- The tail of an unmanned aircraft hangs on this member, behind its propeller.
- Datum: its front end as z 0, with z aft.
- The front socket has a shoulder at z 0, 90 mm across, and two rims of 88.7 mm outside diameter, at z 0 to 12 and 72 to 84.
- The tail cone butts at z 611, 90 mm across there. Its spigot, 88.7 mm across, reaches 20 mm forward.
- A 3 mm locating pin enters each fitting from below, at z 6 and z 601.
- A cross bolt with an 8.5 mm head sits in the socket at z 65 and is reached from below.
- Tail leads run inside, in coils about 60 mm across.
- Load: 119 N across, 788 mm behind the socket's rear rim, and 31 N m of twist.
- Weight here needs ballast in the nose.
- 50 a year.

Stiffness at low weight asks for the largest diameter and the thinnest wall. The neighbours set 90 mm outside, and their 88.7 mm rims leave room for a 0.5 mm wall with a 0.15 mm bond. Drawn 6061-T6 tube of this diameter usually has a wall of 1 mm or more, and 50 pieces, about 31 m a year, are too few for a special mill run. So I have a thicker, solution-treated 6061 tube flow-formed over an 89 mm mandrel to the 0.5 mm wall, then aged and sawn to 611 mm. It weighs about 0.23 kg.

Bending behind the socket is 119 N × 0.788 m = 94 N m. With a section modulus of 3,130 mm³ that is 30 MPa. So thin a tube can buckle below its yield: 0.6·E·t/r gives about 460 MPa for a perfect one, but dents lower that a lot. Even a third of that leaves a factor of five. Twist adds only 4.9 MPa of shear.

All three holes lie along the underside, so one jig drills them. Two are 3.1 mm, for the pins that align the tail and back up the bond. The third is 10 mm, for the cross bolt's head. It lies between the socket's rims, where the socket already shares the load. The tube is painted.

CAD program (build123d, mm):

```python
"""Boom. z runs aft from its front end, y points down."""

from build123d import *

BOOM_D = 90
BOOM_WALL = 0.5
POD_ROWS = [  # y, half width, belly, back
    (0, 0, 270, 270), (25, 50, 216, 334), (100, 113, 148, 404), (220, 165, 92, 465), (380, 183, 57, 504),
    (550, 179, 52, 528), (700, 163, 82, 539), (820, 141, 134, 543), (920, 114, 206, 544), (1000, 89, 283, 543.5),
    (1070, 69, 356, 543), (1145, 55, 414, 542), (1210, 48, 441, 541), (1278, 45, 450, 540)]
POD_L = POD_ROWS[-1][0]
RING_Y = POD_L + 1
SOCKET_Y = RING_Y + 14
SOCKET_STOP = (19, 21)
CROSS_BOLT = 86
BOOM_Y, BOOM_PIN, BOOM_PIN_IN = (SOCKET_Y + SOCKET_STOP[1], 1925), (3, 6), (6, 10)  # a pin under each end of the boom clocks the tail and backs the bond
UP = (Align.CENTER, Align.CENTER, Align.MIN)


def tube(d, wall, length):
    with BuildPart() as piece:
        Cylinder(d / 2, length, align=UP)
        Hole(d / 2 - wall)
    return piece.part


BOOM_PIN_HOLE = BOOM_PIN[0] + 0.1
BOOM_L, BOOM_HOLE = BOOM_Y[1] - BOOM_Y[0], (SOCKET_Y + CROSS_BOLT - BOOM_Y[0], 10)
BOOM_PINS = [Pos(0, BOOM_D / 2, z) * Rot(90, 0, 0) for z in (BOOM_PIN_IN[0], BOOM_L - BOOM_PIN_IN[1])]

with BuildPart() as boom:
    add(tube(BOOM_D, BOOM_WALL, BOOM_L))
    with Locations(*BOOM_PINS):
        Cylinder(BOOM_PIN_HOLE / 2, BOOM_PIN[1], mode=Mode.SUBTRACT)
    with Locations(Pos(0, 0, BOOM_HOLE[0]) * Rot(-90, 0, 0)):
        Cylinder(BOOM_HOLE[1] / 2, BOOM_D, align=UP, mode=Mode.SUBTRACT)  # for the cross bolt, underneath

result = boom.part
```
